Half a million of these gears a year drive the output of a micro servo, each turning freely on a fixed 1.2 mm steel pin at about 262 rpm. It stands at z = 0 on the gear below, and a boss in the cover limits it at z = 7.10. Its driver, 6.0 mm away, has 8 teeth (module 0.308, 21 degrees, shift +0.35, tip 3.24 mm, root 1.96 mm, z -0.25 to 2.35); on the same axis it drives a 22-tooth wheel (module 0.414, 23 degrees, shift -0.25, tip 9.6 mm, root 8.03 mm, z 2.35 to 6.95) with 34 N at the pitch line when stalled. The housing allows a radius of 5.06 mm up to z = 2.15 and 2.01 mm above z = 4.05. Each mesh wants 0.04 mm of backlash, in grease and damp air up to 60 °C.

The 34 N at the output decides this gear. Its pinion has 7 teeth, the number that the centres and the module leave, and I run them the full height of the output wheel. I estimate 44 MPa at the root on one tooth. PA6 yields at 50 MPa when damp at room temperature, but at only about 30 MPa at 60 °C, so a hot stall takes the roots past yield. A stall must be short, and this needs a test, damp and at 60 °C. If teeth stay bent there, this gear must be moulded in PEEK, which still yields only at about 80 MPa at 60 °C; the output needs the full 34 N.

A profile shift of +0.25 and fully rounded roots thicken the teeth. The tip diameter is 3.83 mm, about 0.1 mm inside the housing. Between the 2.2 mm root and the 1.23 mm bore there is 0.48 mm of wall.

The 31-tooth wheel sees only 11 N, so its face is 2.15 mm, which leaves 0.2 mm under the output wheel. The gear is 6.95 mm high and floats 0.15 mm under the cover's boss. It is moulded in one piece, through three gates sunk in the wheel's underside.

The part in CadQuery (millimetres):

```python
"""Gear 3."""

import math
import cadquery as cq


class Teeth:
    def __init__(self, count, tip_d, root_d):
        self.count, self.tip_d, self.root_d = count, tip_d, root_d


class Stage:
    def __init__(self, centres, toward, pressure_angle, shift, pinion, wheel):
        self.centres, self.toward = centres, toward
        self.pressure_angle, self.shift = pressure_angle, shift
        self.pinion, self.wheel = pinion, wheel


LEAD_IN = 0.15
DECK = 15.1  # the floor under the gears, above the servo's base
RUN_PLAY = 0.03
END_FLOAT = 0.15
STAGE_3 = Stage(6.0, 180, 21, 0.35, Teeth(8, 3.24, 1.96), Teeth(31, 9.86, 8.66))
STAGE_4 = Stage(6.0, 0, 23, 0.25, Teeth(7, 3.83, 2.2), Teeth(22, 9.6, 8.03))
BACKLASH = 0.04  # more than damp teeth swell
FACE_1, FACE_2, FACE_3, FACE_4 = 0.7, 0.85, 2.15, 4.6
GAP_1 = 0.3
GAP_2 = 0.25
GAP_3 = 0.2
DIMPLE_D = 1.0
DIMPLE_DEPTH = 0.25
DIMPLES = 3
WHEEL_GATE_R = 2.3
PIN_D = 1.2
GEAR_1_Z = DECK + END_FLOAT
GEAR_2_Z = GEAR_1_Z + FACE_1 + GAP_1
GEAR_3_Z = GEAR_2_Z + FACE_2 + GAP_2
OUTPUT_Z = GEAR_3_Z + FACE_3 + GAP_3
GEARS_TOP = OUTPUT_Z + FACE_4
PIN_BORE = PIN_D + RUN_PLAY


def polar(radius, degrees):
    return radius * math.cos(math.radians(degrees)), radius * math.sin(math.radians(degrees))


def involute_teeth(stage, teeth, shift, phase):
    """The outline of a spur gear, with the middle of one tooth at the angle phase. Each gap ends in one full round, tangent to both flanks."""
    alpha = math.radians(stage.pressure_angle)
    module = 2 * stage.centres / (stage.pinion.count + stage.wheel.count)
    count, tip, root = teeth.count, teeth.tip_d / 2, teeth.root_d / 2
    base = module * count / 2 * math.cos(alpha)
    half_at_pitch = (math.pi / 2 + 2 * shift * math.tan(alpha) - BACKLASH / module / 2) / count

    def slope(radius):
        return math.acos(min(base / radius, 1))

    def half_tooth(radius):
        return math.degrees(half_at_pitch + math.tan(alpha) - alpha - math.tan(slope(radius)) + slope(radius))

    def round_bottom(radius):
        """How deep the round reaches that leaves the flanks at that radius."""
        gap = math.radians(180 / count - half_tooth(radius))
        return radius * (math.cos(gap) - math.sin(gap) * math.tan(math.pi / 4 - (gap + slope(radius)) / 2))

    foot = root
    for _ in range(20):
        foot += (root - round_bottom(foot)) / 2
    radii = [foot + (tip - foot) * (k / 6) ** 1.5 for k in range(7)]
    outline = cq.Workplane("XY").moveTo(*polar(foot, phase - half_tooth(foot)))
    for k in range(count):
        middle = phase + 360 * k / count
        rising = [polar(r, middle - half_tooth(r)) for r in radii]
        falling = [polar(r, middle + half_tooth(r)) for r in reversed(radii)]
        outline = (
            outline.spline(rising[1:], includeCurrent=True)
            .threePointArc(polar(tip, middle), falling[0])
            .spline(falling[1:], includeCurrent=True)
            .threePointArc(
                polar(root, middle + 180 / count),
                polar(foot, middle + 360 / count - half_tooth(foot)),
            )
        )
    return outline.close()


def pinion_teeth(stage):
    """A pinion turns a tooth toward its wheel."""
    return involute_teeth(stage, stage.pinion, stage.shift, stage.toward)


def wheel_teeth(stage):
    """A wheel turns a gap toward its pinion."""
    return involute_teeth(stage, stage.wheel, -stage.shift, stage.toward + 180 + 180 / stage.wheel.count)


def dimples(radius):
    """A ring of recesses in a gear's underside."""
    return cq.Workplane("XY").polarArray(radius, 0, 360, DIMPLES).circle(DIMPLE_D / 2)


driven = STAGE_3
driving = STAGE_4
face = FACE_3
height = GEARS_TOP - GEAR_3_Z
bore = PIN_BORE

result = (
    wheel_teeth(driven)
    .extrude(face)
    .union(pinion_teeth(driving).extrude(height))
    .cut(cq.Workplane("XY").circle(bore / 2).extrude(height))
    .cut(cq.Workplane(obj=cq.Solid.makeCone(bore / 2 + LEAD_IN, bore / 2, LEAD_IN)))
    .cut(dimples(WHEEL_GATE_R).extrude(DIMPLE_DEPTH))
)
```
